This part joins a bought model-car wheel to our rover's axle. Twelve a year.

Datum: the tyre's centre plane, measured outward.

- Axle: 8 mm stainless, ending at 28 mm, with a 3 mm cross hole at 13 mm for a pin 16 mm long.
- Bearing: its face is at 3 mm. The inner ring is 12.5 mm across, and the seal outside it must not be rubbed.
- Bearing housing: 28 mm across, fixed, ending at 6.5 mm.
- Wheel: a 17 mm hexagon pocket, open toward the rover from 9 mm, with its floor at 18 mm. The floor is 4 mm thick with a 12.2 mm hole.
- Wheel nut: M12 x 1, self-locking, 6 mm high.

The motor can put 1.7 N m through the joint in either direction. Wheels are changed often, by students, and the pin must not work its way out.

The wheel's pocket asks for a 17 mm hexagon, so I start from 17 mm hexagon bar in 6061 and leave its flats as they are. Thread, shoulder and bore are turned in one chucking, then the nose.

The hexagon runs from 8 to 18 mm, clear of the housing by 1.5 mm, and the wheel's floor seats on its outer end. Beyond a 2 mm relief comes the M12 x 1 thread, to 29 mm. The relief is the thinnest place, 1.25 mm of wall round the 8 mm bore. A 1 kN nut load gives 28 MPa there.

The nose is 12 mm across, smaller than the inner ring, so it can't touch the seal. It stops 0.3 mm short of the bearing.

The pin takes 1.7 N m as 212 N at each side of the axle, 30 MPa in shear. Its hole comes out on two flats, and the fitted wheel covers both ends, so the pin is trapped while the wheel is on. With the wheel off, both ends are open, and a plain 3 mm hole would let the pin slide out. So hub and axle are each drilled 2.8 mm and then reamed together to 3 H7, and an m6 pin is put in with medium-strength retaining compound, which cures before the wheel goes on. I ask the axle's designer to leave the cross hole at 2.8 mm until then. The fit alone can still leave 0.008 mm of play, so it's the compound that holds: the pin touches 70 mm2 of the hub, where even 1 MPa gives 70 N, and it weighs 1 g.

The part in build123d (millimetres):

```python
"""Wheel hub."""

from build123d import *

BEARING_W = 7
SPACER_L = 4
STACK = 2 * BEARING_W + SPACER_L
SEAT_Z = -15
HEX_AF, HEX_Z0, HEX_Z1, NOSE_D, THREAD_D, THREAD_END, RELIEF_D, RELIEF_L = 17, 8, 18, 12, 12, 29, 10.5, 2  # 17 mm model wheel hexagon, M12 x 1
PIN_D = 3
PIN_Z = 13
HUB_BORE = 8
NOSE_Z = SEAT_Z + STACK + 0.3
LEAD_IN = 0.5
Y = Vector(0, 1, 0)


def facing(point, way):
    """A place at the point, its z along the way."""
    return Location(Plane(origin=point, z_dir=way))


def turned(outline):
    """A body of revolution about z from its (radius, z) corners."""
    with BuildPart() as body:
        with BuildSketch(Plane.XZ):
            with BuildLine():
                Polyline(*outline, close=True)
            make_face()
        revolve(axis=Axis.Z)
    return body.part


def wheel_hub_outside():
    corner = HEX_AF / 2 + 1.5
    return [(THREAD_D / 2 - 0.7, THREAD_END), (THREAD_D / 2, THREAD_END - 0.7), (THREAD_D / 2, HEX_Z1 + RELIEF_L), (RELIEF_D / 2, HEX_Z1 + RELIEF_L), (RELIEF_D / 2, HEX_Z1),
            (HEX_AF / 2, HEX_Z1), (corner, HEX_Z1 - 1.5), (corner, HEX_Z0), (NOSE_D / 2, HEX_Z0), (NOSE_D / 2, NOSE_Z)]


c, bore = LEAD_IN, HUB_BORE / 2
blank = turned([*wheel_hub_outside(), (bore + c, NOSE_Z), (bore, NOSE_Z + c), (bore, THREAD_END)])
with BuildPart() as hub:
    with BuildSketch():
        RegularPolygon(HEX_AF / 2, 6, major_radius=False)
    extrude(amount=THREAD_END)
    add(blank, mode=Mode.INTERSECT)
    with Locations(facing((0, 0, PIN_Z), Y)):
        Hole(PIN_D / 2)  # drilled 2.8, then reamed to 3 H7 together with the axle; retaining compound holds the m6 pin

result = hub.part
```
